Floor and rear wall of a bench heater. Datum in mm: x centre, y back from the front seam, z from the bench.
- Floor underside z = 13; foot stems Ø6.4 at (±62, −9/288).
- Cover: ends at y = 316, but at 314 below z = 18.5; half-width 101.5 above, 99 at its z = 37 ledge, 83 below. M4 at (±74, 24/160/302). Its roof, top z = 89, folds behind the wall over x = ±93; M4 at (±68, z79).
- Front moulding: half-width 82.8 at y = 0, 80 at y = −48 (R26), front bowed to −54, with an 8-wide gate scar; M3 at (±45, −46).
- Circuit board: M3 at (±28, −32/4). Clips: Ø4.8 at (34, 70/220).
- Wall, (x, z): inlet 27 x 31 at (−66, 54); socket Ø15 at (66, 56), screws ±11.1; supply M3 at (−6/50, 30/68); rod holder M4 at (±12, 55); relay on M4 studs at (−33, 25.2/72.8).
- Protective earth: M4 studs on the floor at (−40, 262/284).
- Beeper above (54, −32). Leaks drip at y = 20. Cooling air must pass.
- 1,500 yearly.

Floor and wall come from one sheet of 1.52 mm DC01, laser cut, bent once and powder coated. The wall's parts can then be fitted and wired before the cover goes on.

A tongue runs forward under the moulding, 0.5 mm inside its outline, with a notch 12 mm wide for the gate scar. The wall covers the cover's end and is cut down 3.4 mm at the top to clear the bend of the roof's fold.

Ten 3.5 mm holes at y = 20 drain leaks and admit air. Fifteen more below the beeper let its sound out. Warm air leaves through six slots, 28 x 2.5 mm, near the wall's sides.

The inlet and socket openings have 0.5 mm of play, of which the coat takes about 0.16. Holes of 4.2 mm take pressed standoffs for the board and supply. Two of 5.4 mm take clinch nuts for the rear cover screws. The relay and the earth leads need no holes: their four M4 studs, not drawn here, are welded to the bare steel before coating, and their threads and the earth points are masked from the coat.

The part in CadQuery (millimetres):

```python
"""Base."""

from math import radians, sqrt, tan
import cadquery as cq

WIDTH, HEIGHT, LENGTH = 203, 89, 316
SHEET, BEND_R = 1.52, 1.52  # 16 gauge
EDGE_R, LEDGE_R, LEAN = 6, 4, 3
EDGE_BREAK = 0.3  # the cut edges are brushed before the coat
FOOT_H, LEDGE_Z, PLINTH_X = 13, 37, 83
PANEL_GAP = 0.4
TONGUE_INSET = 0.5
REAR_FLANGE_X = 93
PANEL_Y = LENGTH + PANEL_GAP
REAR_Y = PANEL_Y + SHEET
CASE_SCREWS = [(x, y) for x in (-74, 74) for y in (24, 160, 302)]
REAR_SCREWS = [(x, 79) for x in (-68, 68)]
STANDOFF_D = 4.2
CLINCH_D = 5.4
CASE_CLEAR = 5.2
M4_CLEAR = 4.5
M3_CLEAR = 4
SOCKET_PILOT = 2.3
PLINTH_PLAN = ([(84, 20, 0), (80, -48, 26)], -54)
LIP_L = 20
NOSE_SCREWS = [(x, -46) for x in (-45, 45)]
GATE_W = 8
GATE_NOTCH = 3
FEET = [(x, y) for x in (-62, 62) for y in (-9, 288)]
FOOT_HOLE = 6.4
SENSOR_BOARD = (0, -14)
SENSOR_HOLES = [(x, y) for x in (-28, 28) for y in (-18, 18)]
SUPPLY = (22, 49)
SUPPLY_HOLES = [(x, z) for x in (-28, 28) for z in (-19, 19)]
CLIPS, CLIP_HOLE = [(34, y) for y in (220, 70)], 4.8
AIR_D, SOUND_HOLES = 3.5, [(x, y) for x in range(42, 67, 6) for y in range(-38, -25, 6)]  # under the beeper
DRAINS = [(x, LIP_L) for x in range(-54, 55, 12)]  # where leaks drip; they also let air in
VENTS, VENT_SLOT = [(s * x, 56) for s in (-1, 1) for x in (85, 90, 95)], (28, 2.5)  # in the rear panel's wings
INLET, INLET_W, INLET_H, PANEL_PLAY = (-66, 54), 27, 31, 0.5  # the coat takes 0.16 of the play
SOCKET = (66, 56)
SOCKET_D = 15
SOCKET_PITCH = 22.2
HOLDER_Z = 55
HOLDER_SCREW_X = 12


def side_x(z):
    """The outside of the leaning side wall at height z."""
    return WIDTH / 2 - (HEIGHT - EDGE_R - z) * tan(radians(LEAN))


def mirrored(half):
    return [(-x, *rest) for x, *rest in half[::-1]] + half


MID = SHEET / 2
BEND = BEND_R + SHEET


def across(edge):
    """Whether an edge runs through the thickness of the sheet."""
    return edge.geomType() == "LINE" and abs(edge.Length() - SHEET) < 1e-4


def base_floor():
    """The base's floor, without its round holes."""
    (back_x, back_y, _), (front_x, front_y, corner_r) = PLINTH_PLAN[0]
    tongue = (
        cq.Workplane("XY", origin=(0, 0, FOOT_H))
        .moveTo(front_x, front_y)
        .threePointArc((0, PLINTH_PLAN[1]), (-front_x, front_y))
        .lineTo(-back_x, back_y)
        .lineTo(back_x, back_y)
        .close()
        .offset2D(-TONGUE_INSET)
        .extrude(SHEET)
        .edges("|Z")
        .edges("<Y")
        .fillet(corner_r - TONGUE_INSET)
    )
    behind = cq.Workplane("XY", origin=(0, 0, FOOT_H)).box(WIDTH, LENGTH, SHEET, centered=(True, False, False))
    flat = cq.Workplane("XY", origin=(0, 0, FOOT_H)).box(
        2 * PLINTH_X, PANEL_Y - BEND_R, SHEET, centered=(True, False, False)
    )
    gate = cq.Workplane("XY", origin=(0, PLINTH_PLAN[1], FOOT_H)).rect(GATE_W + 4, 2 * GATE_NOTCH).extrude(SHEET)
    return tongue.cut(behind).union(flat).cut(gate)


def base_bend():
    """The bend between the floor and the rear panel."""
    y, z = PANEL_Y - BEND_R, FOOT_H + BEND
    s = sqrt(0.5)
    return (
        cq.Workplane("YZ")
        .moveTo(y, FOOT_H)
        .threePointArc((y + BEND * s, z - BEND * s), (REAR_Y, z))
        .lineTo(PANEL_Y, z)
        .threePointArc((y + BEND_R * s, z - BEND_R * s), (y, FOOT_H + SHEET))
        .close()
        .extrude(PLINTH_X, both=True)
    )


def rear_panel():
    """The rear panel, without its round holes."""
    corners = mirrored([(side_x(HEIGHT), HEIGHT, EDGE_R), (side_x(LEDGE_Z), LEDGE_Z, LEDGE_R), (PLINTH_X, LEDGE_Z, BEND_R), (PLINTH_X, FOOT_H + BEND, 0)])
    panel = cq.Workplane("XZ", origin=(0, REAR_Y, 0)).polyline([c[:2] for c in corners]).close().extrude(SHEET)
    for x, z, r in corners[1:-1]:
        corner = cq.selectors.NearestToPointSelector((x, REAR_Y - MID, z))
        panel = panel.edges("|Y").edges(corner).fillet(r)
    openings = (
        cq.Workplane("XZ", origin=(0, REAR_Y, 0))
        .moveTo(0, HEIGHT)  # under the roof's fold
        .rect(2 * (REAR_FLANGE_X + PANEL_PLAY), 2 * (BEND + PANEL_GAP))
        .moveTo(*INLET)
        .rect(INLET_W + PANEL_PLAY, INLET_H + PANEL_PLAY)
        .pushPoints(VENTS)
        .slot2D(*VENT_SLOT, 90)
        .extrude(SHEET)
    )
    return panel.cut(openings)


FLOOR_STANDOFFS = [(SENSOR_BOARD[0] + x, SENSOR_BOARD[1] + y) for x, y in SENSOR_HOLES]
PANEL_STANDOFFS = [(SUPPLY[0] + x, SUPPLY[1] + z) for x, z in SUPPLY_HOLES]
HOLDER_SCREWS = [(x, HOLDER_Z) for x in (-HOLDER_SCREW_X, HOLDER_SCREW_X)]
SOCKET_SCREWS = [(SOCKET[0] + x, SOCKET[1]) for x in (-SOCKET_PITCH / 2, SOCKET_PITCH / 2)]

part = base_floor().union(base_bend()).union(rear_panel())

# the edges on both sides of the bent sheet, along its outline and its openings
part = (
    part.faces()
    .filter(lambda f: any(across(e) for e in f.Edges()))
    .edges()
    .filter(lambda e: not across(e))
    .chamfer(EDGE_BREAK)
)

# round holes stay square, for what is clinched in them
for d, places in ((CASE_CLEAR, CASE_SCREWS), (M3_CLEAR, NOSE_SCREWS), (FOOT_HOLE, FEET), (STANDOFF_D, FLOOR_STANDOFFS), (CLIP_HOLE, CLIPS), (AIR_D, SOUND_HOLES + DRAINS)):
    part = part.cut(cq.Workplane("XY", origin=(0, 0, FOOT_H)).pushPoints(places).circle(d / 2).extrude(SHEET))
for d, places in ((CLINCH_D, REAR_SCREWS), (STANDOFF_D, PANEL_STANDOFFS), (M4_CLEAR, HOLDER_SCREWS), (SOCKET_D + PANEL_PLAY, [SOCKET]), (SOCKET_PILOT, SOCKET_SCREWS)):
    part = part.cut(cq.Workplane("XZ", origin=(0, REAR_Y, 0)).pushPoints(places).circle(d / 2).extrude(SHEET))

result = part
```
